A servo reads its output angle from a potentiometer below the output gear. This part joins the two. Datum: the mouth of the gear's socket, on the common axis, z into the gear.

- Gear socket: Ø4 mm, 2.2 mm deep, with one keyway 1.6 mm wide that reaches 2.6 mm from the axis, towards +x.
- Potentiometer shaft: Ø2.4 mm, with one flat 0.6 mm from the axis, facing +x. It enters from the mouth over the full depth.
- No lash between gear and shaft in either direction.
- The shaft must be able to shift along its axis by 0.2 mm without loading the potentiometer's body hard.
- It must be impossible to assemble in a second angular position.
- Only the potentiometer's friction torque acts; the shaft is greased.
- 100,000 a year.

Lash-free in turning but free to slide: the two fits have to differ. The outside is pressed into the gear, and the hole may only bear lightly on the shaft.

Acetal suits this because it slides well on greased steel and gives a little under a press fit. It is moulded, with a core pin for the D hole. The ribs in the hole end 0.2 mm short of its inner end and would lock a pin that ran through, so a stud 0.2 mm high on the other mould half forms that end and meets the pin there.

The body is a hexagon 3.7 mm across flats, cut by a Ø4.08 circle. Only six narrow lands touch the socket, 0.08 mm tight on diameter, so pressing in stays easy. The walls are about 0.6 mm at the flats.

One key, 1.64 mm wide, fills the keyway 0.04 mm tight and fixes the angle.

In the hole, two small ribs bear on the shaft's flat, 0.03 mm tight once the coupler is pressed in. They remove the lash, and the shaft should slide at about 10 N, which is to be tested. A flared mouth guides the shaft in.

The hole is moulded larger than the shaft. With a round part of Ø2.4 mm, the shaft's own size, it would not slide freely: pressing the coupler in closes it by up to about 0.08 mm, so it would grip the shaft all round. The round part is therefore Ø2.52 mm as moulded, and 1.85 mm from the ribs' crests to the round side opposite. Closed by the full 0.08 mm, the hole measures Ø2.44 mm and 1.77 mm. The shaft measures 1.8 mm there, so the ribs stay 0.03 mm tight.

If the hole closes by less than 0.05 mm, the ribs miss the flat and leave lash. The first couplers are therefore measured pressed into a gear. Until they show Ø2.44 mm and 1.77 mm, the core pin and the stud are ground down and the pin's grooves for the ribs deepened, which only takes metal off.

The model, in build123d:

```python
"""Coupler. One key and one flat tie the potentiometer to the output gear in one way only. The key and six narrow lands are pressed into the output gear.
Two light ribs bear on the shaft's flat: they leave no lash, and should slide along the greased shaft at about 10 N"""

from build123d import *

UP = (Align.CENTER, Align.CENTER, Align.MIN)
BEAD_D, CRUSH = 0.8, 0.04  # diameter of the ribs in the hole; how far each land stands into the socket's wall, and the key's excess width
MOUTH = 0.2  # lead-in of the smallest bores; with the chamfer of what enters it comes to 0.3 or more
SOCKET_D = 4
SOCKET_DEPTH = 2.2
KEY_W, KEY_REACH = 1.6, 2.6  # the socket's one keyway points along +x
POT_SHAFT_D = 2.4
POT_FLAT = 0.6
COUPLER_AF, COUPLER_PLAY, FLAT_CRUSH = 3.7, 0.05, 0.03
SLIDE_PLAY = 0.02  # round the shaft, once the coupler is pressed in
# The hole is drawn as moulded: pressing in closes it by up to CRUSH on each side
BORE_D = POT_SHAFT_D + 2 * (SLIDE_PLAY + CRUSH)
RIB_CREST = POT_FLAT - FLAT_CRUSH - SLIDE_PLAY + CRUSH  # from the axis; the ribs push the shaft against the round side opposite


def top_edges(builder):
    return builder.edges().group_by(Axis.Z)[-1]


def flatted_plan(z, flat=POT_FLAT, d=POT_SHAFT_D):
    """The end of the potentiometer's shaft, or the hole for it. At mid travel its flat looks along +x."""
    with BuildSketch(Plane.XY.offset(z)) as plan:
        Circle(d / 2)
        with Locations((flat, 0)):
            Rectangle(d, d, align=(Align.MIN, Align.CENTER), mode=Mode.SUBTRACT)
    return plan.sketch


def coupler_bore():
    """The D hole with its flared mouth."""
    with BuildPart() as bore:
        extrude(flatted_plan(0, POT_FLAT + 2 * COUPLER_PLAY, BORE_D), SOCKET_DEPTH)
        extrude(flatted_plan(MOUTH, POT_FLAT + 2 * COUPLER_PLAY, BORE_D), -MOUTH, taper=-45)
    return bore.part


with BuildPart() as coupler:
    with BuildSketch():
        RegularPolygon(COUPLER_AF / 2, 6, major_radius=False, rotation=30)
        Circle(SOCKET_D / 2 + CRUSH, mode=Mode.INTERSECT)
        Rectangle(KEY_REACH - 2 * COUPLER_PLAY, KEY_W + CRUSH, align=(Align.MIN, Align.CENTER))
    extrude(amount=SOCKET_DEPTH)
    chamfer(top_edges(coupler), MOUTH)
    add(coupler_bore(), mode=Mode.SUBTRACT)
    with Locations((RIB_CREST + BEAD_D / 2, 0, 2 * MOUTH)):
        with GridLocations(0, POT_SHAFT_D / 2, 1, 2):
            Cylinder(BEAD_D / 2, SOCKET_DEPTH - 3 * MOUTH, align=UP)

result = coupler.part
```
